- Backs the tube of a peristaltic pump; swings aside by hand for a tube change.
- Datum: rotor axis on the pump plate's face; x right, y up, mm.
- Rollers: four, 90 degrees apart, reaching radius 14, at heights 9 to 23. One must always squeeze the tube's two 1.6 mm walls to 80%. Rotor flanges: 31 across.
- Pivot: 5.96 mm post at (5, 27), 25 mm long under its head, including 0.6 for a wave washer.
- Stop: round 7 mm post at (-9, -26).
- Latch: a rod on that post, at height 8, swings up 39 degrees to level. It has a 6 mm nose and a coned 10 mm collar, which rests 15.6 from the post's axis and is sprung towards it with about 80 N.
- The tube pushes back with about 26 N at the latch.
- In opening, it passes a screw head at (28, -29), 2.4 high, and stops at about 36 degrees against a like one at (28, 29).
- Drips, detergent. 1500 a year.

The pump's accuracy lies in one gap: 0.8 x 2 x 1.6 = 2.56 mm between rollers and track. The arc therefore has a radius of 14 + 2.56 = 16.56 mm. I mill arc, stop face and pivot bore in one set-up, because their spacing sets that gap. The material is 6061-T6, hard anodised against the collar's rubbing.

- **Arc:** 120 degrees, so the next roller closes the tube before the last lets go. Straight run-outs at both ends squeeze it gradually.
- **Back:** 24.4 mm wide and 7.4 mm thick level with the rotor's axis, where bending is 26 N x 26 mm / 223 mm³ = 3 MPa. The 4.5 mm neck above the tail sees no more: 26 N x 9 mm / 82 mm³.
- **Tail:** 12.5 mm thick from stop to collar. This lifts the collar 0.4 mm off its rest, so the whole spring force holds the track.
- **Latch entry:** a 6.4 mm fork admits the nose. A 35 degree ramp lets the rising collar draw the track in.
- **Tip:** stepped, to pass the screw head and the open latch. The outer step is a finger tab.

CAD program (CadQuery, mm):

```python
"""Track. z = 0 is the pump plate's back, 5 behind the brief's datum; x and y are the brief's.

Swung open, it stands 7 clear of the rotor. The tail rests on the latch post, which sets the rollers' gap."""

from math import cos, radians, sin
import cadquery as cq

ROLLER_R = 10
ROLLER_D = 8
TUBE_WALL = 1.6
TRACK_R, TRACK_ARC, TRACK_Z = ROLLER_R + ROLLER_D / 2 + 0.8 * 2 * TUBE_WALL, (-65, 55), (5.6, 30)
TRACK_PIVOT = (5, 27)
LATCH_PIVOT = (-9, -26)
LATCH_Z = 13
LATCH_POST_D, NOSE_D, FORK_W, TAIL_END, TAB_Z = 7, 6, 6.4, 16, 19
TAIL_Y, TAIL_TIP, TAIL_Z, TAIL_RAMP = -27.5, -32, 7.8, 35


def block(x0, x1, y0, y1, z0, z1):
    return cq.Workplane("XY").box(x1 - x0, y1 - y0, z1 - z0, centered=False).translate((x0, y0, z0))


(low, high), throat, heel, toe = map(radians, TRACK_ARC), 7.5, LATCH_PIVOT[0] + LATCH_POST_D / 2, LATCH_PIVOT[0] + TAIL_END
rim = lambda angle: (TRACK_R * cos(angle), TRACK_R * sin(angle))
run_out = lambda x, angle: (x, (TRACK_R - x * cos(angle)) / sin(angle))

# corners (x, y, radius)
corners = [(*run_out(throat, high), 3), (throat, 21.2, 3.2), (0, 23, 5), (0, 32.5, 5), (11, 32.5, 5), (24, 11, 20), (24, -9, 16), (17, -18.8, 4),
           (toe, -18.8, 3.2), (toe, -37, 3), (-1, -37, 3), (heel, -30, 2), (*run_out(heel, low), 1)]
track = (
    cq.Workplane("XY", origin=(0, 0, TRACK_Z[0]))
    .moveTo(*rim(low))
    .threePointArc(rim((low + high) / 2), rim(high))
    .polyline([c[:2] for c in corners], includeCurrent=True)
    .close()
    .extrude(TRACK_Z[1] - TRACK_Z[0])
)
for x, y, radius in corners:
    track = track.edges(cq.selectors.NearestToPointSelector((x, y, sum(TRACK_Z) / 2))).fillet(radius)

track = track.cut(cq.Workplane("XY").moveTo(*TRACK_PIVOT).circle(6 / 2).extrude(TRACK_Z[1] + 1))

# the latch draws the track in along it
ramp = block(-20, 5, -12, 0, 0, TAB_Z).rotate((0, 0, 0), (0, 0, 1), TAIL_RAMP)
track = track.cut(ramp.translate((LATCH_PIVOT[0] + TAIL_END, TAIL_Y, 0)))
for y, z in ((TAIL_Y, TAIL_Z), (TAIL_TIP, TAB_Z)):  # it passes the plate's screw and the open latch
    track = track.cut(block(heel - 1, toe + 1, -40, y, 0, z))
track = track.cut(block(heel - 1, toe + 1, -40, LATCH_PIVOT[1] + NOSE_D / 2, LATCH_Z - FORK_W / 2, LATCH_Z + FORK_W / 2))

result = track
```
